Between upper arm and forearm of a fighting robot sits a bracket with two jobs: it swings about the elbow, and the forearm twists beneath it.

Datum: the elbow axis, along y, where the vertical twist axis crosses it; z up.
- Elbow servo, in the upper arm: spline tip at y -21.85, idler tip at y 24.15. Its horn has a 7.8 mm hub, a disc seated at y -24.5 and four screws on a 10 mm square. They bite in a tapped plate, 19 mm across and 3.4 mm thick, bonded inside the cheek; its 6.4 mm slot, open at the top, slides over the 5.9 mm spline. The idler carries a flanged bearing, 15 mm outside.
- The upper arm's end sweeps a radius of 21.1 mm about the elbow, over 90 degrees each way.
- Twist horn: face at z -25, looking up; 7.8 mm pilot, four M2 threads on a 10 mm square. Its central M3 screw head reaches up to z -21.4, clear of the sweep's widest point.
- Torque 2.0 N m about either axis.
- The bracket must come off without dismantling the servo. One a year for the left arm.

Two cheeks and a floor give both jobs one piece: a U, laser-cut from 1.2 mm stainless steel 301, quarter hard, and folded twice.

Inside, the cheeks are 46.5 mm apart. The servo measures 46.0 mm from spline tip to idler tip, so the U slides over it with a small sideways shift. Then the bearing is pushed from outside into a reamed 15.02 mm seat in one cheek, and the horn's hub enters an 8 mm hole in the other.

The floor lies on the twist horn, so its upper face is at z -23.8. The upper arm's end passes it by 2.7 mm. The floor is centred by the horn's pilot and held by the four M2 screws.

The cheeks are rounded at 11.5 mm over the elbow and 27 mm wide at the floor. At that width they can lose some weight: three holes of 8, 6.5 and 2.5 mm leave their stress from 2.0 N m under 25 MPa.

The floor decides the material. The bearing passes no torque, so the elbow's 2.0 N m runs from the horn's cheek to the twist horn as torsion in a strip 27 mm wide and 1.2 mm thick: 3 x 2000 / (27 x 1.2²) = 154 MPa. Aluminium 5052-H32 yields in shear at about 110 MPa, and would stay twisted; the stainless steel yields at about 300 MPa. It costs three times the weight, 23 g against 8 g. The tapped plate is a piece of its own, and the model below shows the bracket without it.

The part in build123d (millimetres):

```python
"""Elbow bracket left."""

import math
from build123d import *

T = 1.2  # stainless steel 301, quarter hard, for the torsion in the floor
BEND_R = T
BEND = T + BEND_R  # from an outer corner to where the wall is flat
CORNER = 1  # radius of free corners
M2_CLEAR = 2.4
HORN_CHEEK, IDLER_CHEEK = 42.9, -3.6  # inner faces, from the bottom of the case
SPAN = HORN_CHEEK - IDLER_CHEEK
HUB_HOLE = 8
HORN_SQUARE = 10
HORN_HOLES = [(x * HORN_SQUARE / 2, y * HORN_SQUARE / 2) for x in (-1, 1) for y in (-1, 1)]
SEAT_D = 15.02  # reamed to a push fit; the horn locates the fork, and a cap on the axle keeps the bearing in
ELBOW_DEPTH = 25
ELBOW_R, ELBOW_OUT, ELBOW_KINK = 11.5, 15.5, -8
ELBOW_HOLES = [((7.5, -13), 8), ((-1.5, -17), 6.5), ((-7.5, -18.5), 2.5)]
Y = Vector(0, 1, 0)
Z = Vector(0, 0, 1)


def wall_y(y):
    """Sketch plane (x, z) of a wall that fills y to y + T."""
    return Plane.XZ.offset(-y - T)


def wall_z(z):
    """Sketch plane (x, y) of a wall that fills z to z + T."""
    return Plane.XY.offset(z)


def patch(u0, u1, v0, v1, mode=Mode.ADD):
    """A rectangle between two pairs of sketch coordinates."""
    with Locations(((u0 + u1) / 2, (v0 + v1) / 2)):
        Rectangle(abs(u1 - u0), abs(v1 - v0), mode=mode)


def round_off(sketch, radius, *corners):
    """Rounds the sketch's corners at these places."""
    fillet([sketch.vertices().sort_by_distance((*corner, 0))[0] for corner in corners], radius)


def pierce(plane, holes):
    """Cuts holes, each (centre, diameter), through one wall."""
    with BuildSketch(plane) as cutters:
        for centre, d in holes:
            with Locations(centre):
                Circle(d / 2)
    extrude(cutters.sketch, amount=T, mode=Mode.SUBTRACT)


def sized(d, centres):
    return [(centre, d) for centre in centres]


def horn_seat(at=(0, 0)):
    """The hub's hole and the four screw holes of a horn."""
    return [(at, HUB_HOLE), *sized(M2_CLEAR, [(at[0] + u, at[1] + v) for u, v in HORN_HOLES])]


def bearing_seat(at=(0, 0)):
    return [(at, SEAT_D)]


def setback(angle):
    """From the outer corner of a bend to where its walls are flat."""
    return BEND * math.tan(math.radians(angle / 2))


def fold(start, end, old, new, length=0):
    """A bend along the outer corner start-end, between the walls that run away along old and new; with a length, the new wall too."""
    start, end = Vector(start), Vector(end)
    angle = 180 - old.get_angle(new)
    back, inside = setback(angle), (new - old * new.dot(old)).normalized()
    a, b = start + old * back, end + old * back
    revolve(Face(Wire.make_polygon([a, b, b + inside * T, a + inside * T])), Axis(a + inside * BEND, inside.cross(old)), angle)
    if length:
        tip = Face(Wire.make_polygon([start + new * back, end + new * back, end + new * length, start + new * length]))
        tip = tip.fillet_2d(CORNER, tip.vertices().sort_by(Axis(start, new))[-2:])
        extrude(tip, amount=T, dir=(old - new * old.dot(new)).normalized())


low, half = BEND - ELBOW_DEPTH, SPAN / 2 + T
with BuildPart() as bracket:
    with BuildSketch(wall_z(-ELBOW_DEPTH)):
        patch(-ELBOW_R, ELBOW_OUT, BEND - half, half - BEND)
    extrude(amount=T)
    pierce(wall_z(-ELBOW_DEPTH), horn_seat())
    for y, plane, way, seat in ((-half, wall_y(-half), Y, horn_seat()), (half, wall_y(half - T), -Y, bearing_seat())):
        fold((-ELBOW_R, y, -ELBOW_DEPTH), (ELBOW_OUT, y, -ELBOW_DEPTH), way, Z)
        with BuildSketch(plane) as cheek:
            with BuildLine():
                crown = CenterArc((0, 0), ELBOW_R, 22, 158)
                Polyline(crown @ 1, (-ELBOW_R, low), (ELBOW_OUT, low), (ELBOW_OUT, ELBOW_KINK), crown @ 0)
            make_face()
            round_off(cheek, 6, (ELBOW_OUT, ELBOW_KINK))
        extrude(amount=T)
        pierce(plane, seat + ELBOW_HOLES)

result = bracket.part
```
